- Half of a joint between the secondary windings of a transformer's two coils. It carries 208 A continuously and an estimated 4.5 kA for 2 s.
- Datum: the left coil's top end and its leg's middle; x right, y forward, z up.
- It is welded to the last turn of an aluminium winding: two strips, together 17 mm high, with their face at y 70. The weld is centred on x 20. The next layer's paper is at y 80.
- Papers and spacers stand up to z 8. A block fills x -7.5 to 7.5.
- An earthed clamp lies above, its underside at z 35, from y 57 to 102. Live metal keeps 10 mm from it.
- The other half lies against the plane x 100, from z 10 to 24, and ends at y 160. The two are welded at their tips, clear of the coil's insulation, which ends at y 126.
- Sleeved after fitting; 220 °C class surroundings.
- 1,200 a year.

The bar has to leave a 10 mm duct, cross under an earthed clamp and come out in front, where a torch can reach. Aluminium 1350 conducts well and welds directly to the aluminium strip. The bar is laser-cut from 8 mm plate and folded once, so 1,200 a year need no tooling.

- **Section 14 x 8 mm, on edge.** The current density is 208 / 112 = 1.9 A/mm². From z 10 to 24 the bar passes 2 mm above the papers and 11 mm below the clamp. The same area in 6 mm plate would be 19 mm high and leave only 6 mm.
- **Tab.** It is 20 mm wide and reaches 17 mm down the winding's face, so it meets both strips. Its 8 mm thickness leaves 2 mm in the duct.
- **Forward arm.** After a fold of 12 mm inside radius, its side lies on x 100, flat against the other half. It runs to y 160, which puts the weld 34 mm in front of the coil's insulation.

The part in build123d (millimetres):

```python
"""Short crossover left. The origin is the brief's x 20, y 70, z 0, on the winding's face; forward is -y here."""

from build123d import *

LIMB = 90
STACK = 110
WINDOW_W = 110
LEG_PITCH = WINDOW_W + LIMB
TUBE_T = 2
LAYER = 8
DUCT = 10
WEDGE_T = 5
BORE_Y = STACK / 2 + WEDGE_T
SECONDARY_BUILD = TUBE_T
SECONDARY_DUCT_Y = BORE_Y + SECONDARY_BUILD + LAYER
MAIN_DUCT_Y = SECONDARY_DUCT_Y + DUCT + LAYER
LEAD_W = 20
SECONDARY_LAP = 17
LEAD_X = 20  # from the coil's middle
LEAD_CRANK_R = 6
SHORT_CROSSOVER = [(SECONDARY_DUCT_Y, 1), (MAIN_DUCT_Y, -1)]
SHORT_SPAN = LEG_PITCH / 2 - LEAD_X
SHORT_T, SHORT_R, SHORT_ZS = 8, 12, (10, 24)  # the short one stands on edge between the coils' ends and the clamp
SHORT_TIP_Y = 160  # its weld stands well in front of the coils' paper and bands


def bent(points, thickness, radius):
    """Section of a strip that follows a middle line, with the given inside radius at each corner."""
    with BuildSketch() as section:
        with BuildLine():
            FilletPolyline(points, radius=radius + thickness / 2)
        trace(line_width=thickness)
    return section.sketch


def short_crossover(duct_y, way, cover=0):
    """From an end turn out, across to the middle and forward beside its other half, to which it is welded at the tip."""
    mid, heel, middle = -SHORT_T / 2, way * LEAD_W / 2, way * (SHORT_SPAN - SHORT_T / 2)
    low, high, end = SHORT_ZS[0] - cover, SHORT_ZS[1] + cover, way * (SHORT_SPAN + SHORT_T)
    plan = bent([(-heel, mid), (middle, mid), (middle, duct_y - SHORT_TIP_Y)], SHORT_T + 2 * cover, SHORT_R - cover)
    with BuildPart() as bar:
        extrude(plan, amount=high, both=True)
        with BuildSketch(Plane.XZ) as front:
            Polygon((heel, low), (end, low), (end, high), (-heel, high), (-heel, -SECONDARY_LAP), (heel, -SECONDARY_LAP), align=None)
            fillet([front.vertices().sort_by_distance(corner)[0] for corner in ((heel, low), (-heel, high))], LEAD_CRANK_R)
        extrude(amount=SHORT_TIP_Y, both=True, mode=Mode.INTERSECT)
    return bar.part


result = short_crossover(*SHORT_CROSSOVER[0])
```
